This part closes the front of a plate heat exchanger and carries its fittings. Positions are x, y from its centre, seen from the plates' side.

- Three fittings press in from outside and must stand square: a heating port at (-21, 60), spigot 20.05 mm, collar 28; a tap port at (21, 60), spigot 14.05, collar 21; a drain boss at (-21, -60), spigot 13.05, collar 18. Spigots are 1.8 mm long and may not stand out inside.
- Rings, 23 mm across, meet the inner face at (21, ±60). The lower tunnel there must be shut.
- The first plate lies against the inner face. Its foot is 79 x 150 mm with 14 mm corners and a rounded edge. Stay inside that outline.
- Joint gaps: 0.1 mm at most.
- Around each tunnel, some 30 mm across, it bears 10 bar, 15 bar on test, at up to 110 °C.
- 20,000 a year.

The cover has to stay flat, hold three fittings square and resist bending where the plates give no help. A flat blank does all of it, so I pierce and blank it from 304 sheet in one compound die.

Thickness is 1.9 mm. I estimate 95 MPa near the ports at 10 bar, against about 102 allowed hot, still to be tested. At 1.5 mm it would be 152 MPa. The 1.8 mm spigots also end 0.1 mm inside the inner face.

The outline is 77.8 x 148.8 mm with 13.4 mm corners, 0.6 mm inside the plate's foot all round. The holes are reamed to 20, 14 and 13 mm, which makes each spigot a light press fit. A 0.3 mm countersink on the outer face lets the collars seat. The largest hole keeps 4.4 mm to the edge, more than two thicknesses, so piercing doesn't bulge the rim. There is no fourth hole; plain sheet shuts that tunnel.

CAD program (CadQuery, mm):

```python
"""Front cover."""

import cadquery as cq

WIDTH, LENGTH, CORNER = 79, 150, 14  # the first plate's foot
PORT_X, PORT_Y = 21, 60
COVER = 1.9
COVER_INSET = 0.6  # keeps the cover inside the plate's foot all round
HEATING = dict(d=26.44, pitch=1.814, lead_in=1.2, relief=23.8, bore=18, collar=28, hole=20)  # ISO 228 G3/4 male
TAP = dict(d=16.66, pitch=1.337, lead_in=0.9, relief=14.6, bore=10, collar=21, hole=14)  # ISO 228 G3/8 male
EDGE = 0.3
BOSS_HOLE = 13
HEATING_AT, TAP_AT = (-PORT_X, PORT_Y), (PORT_X, PORT_Y)
DRAIN_AT = (-PORT_X, -PORT_Y)
REAR_HOLES = [(HEATING_AT, HEATING["hole"]), (TAP_AT, TAP["hole"])]
FRONT_HOLES = [*REAR_HOLES, (DRAIN_AT, BOSS_HOLE)]

flat = (
    cq.Workplane("XY")
    .box(WIDTH - 2 * COVER_INSET, LENGTH - 2 * COVER_INSET, COVER, centered=(True, True, False))
    .edges("|Z")
    .fillet(CORNER - COVER_INSET)
)
for at, d in FRONT_HOLES:
    flat = flat.cut(cq.Workplane("XY").moveTo(*at).circle(d / 2).extrude(COVER))
flat = flat.faces("<Z").edges("%CIRCLE").filter(lambda e: e.IsClosed()).chamfer(EDGE)

result = flat
```
